The far end of a loader's beam is propped on the sheet roof of a lathe by an upright steel bar. This is the bar's foot.

- Bar: 20 mm wide, 30 mm front to back, centred on the foot.
- Roof: flat sheet, with two M8 screws 64 mm apart, front to back, centred on the bar.
- The beam's screws, over a length of 840 mm, let it shift 4.5 mm forward or back when it is lined up. It can also swing: at the bar, 504 mm beyond the last screw, that makes up to 9.9 mm. The roof's holes are drilled by hand, within 3 mm.
- Load: up to 1.2 kN, down or up; about 4 kN if the loader's carriage runs into an end stop.
- The foot must not dent the roof; shims may go under it.
- Coolant mist.
- 200 a year.

The foot has slots with 8 mm of travel each way instead of holes. They run front to back, the way the beam is moved. They don't take up every error: front to back the two add up to 12.9 mm, and the screw's play in the slot brings the travel to only 8.5 mm. Sideways there is just that play, 0.5 mm, for a hole that may be 3 mm off.

So the roof must not be drilled before the beam is lined up. Then the holes are marked through the middles of the slots with a 9 mm transfer punch, the bar is taken off, and they are drilled on the marks, with a pilot drill first, to stay within the 0.5 mm. The slots' travel is left for lining the beam up again; a shift of more than 8 mm needs new holes.

The foot is S235 plate, 70 x 100 x 8 mm, laser-cut with its slots, welded to the bar and painted with it. Pressed down, it spreads 1.2 kN over some 6,550 mm², about 0.18 MPa on the roof. Whether the sheet takes the 4 kN blow without a dent has to be tested.

Pulled up by 4 kN, each screw holds 2 kN. With a screw at the outer end of its slot, the lever to the bar's face is 25.5 mm. On a section 70 x 8 mm that gives 68 MPa.

At the inner end of the slot the screw's head comes within 2 mm of the bar, so the weld on those two sides must stay small.

The part in CadQuery (millimetres):

```python
"""Stay foot."""

import cadquery as cq

CLEARANCE = {3: 3.4, 4: 4.5, 5: 5.5, 6: 6.6, 8: 9, 10: 11, 12: 13.5, 16: 18}
STAY_FOOT = (70, 100, 8)
STAY_SLOT = 16


def both(size):
    return -size, size


STAY_FOOT_SLOTS = [(0, y) for y in both(STAY_FOOT[1] / 2 - 18)]


def slots(plate, at, screw, travel):
    """Clearance holes for the screw, drawn out along Y."""
    d = CLEARANCE[screw]
    return plate.faces(">Z").workplane(origin=(0, 0, 0)).pushPoints(at).slot2D(travel + d, d, 90).cutThruAll()


def flat_plate(width, height, t, corner, z=0):
    """A rectangular plate with round corners, from z upward."""
    return cq.Workplane("XY", origin=(0, 0, z)).rect(width, height).extrude(t).edges("|Z").fillet(corner)


foot = flat_plate(*STAY_FOOT, 6, z=-STAY_FOOT[2])
foot = slots(foot, STAY_FOOT_SLOTS, 8, STAY_SLOT)

result = foot
```
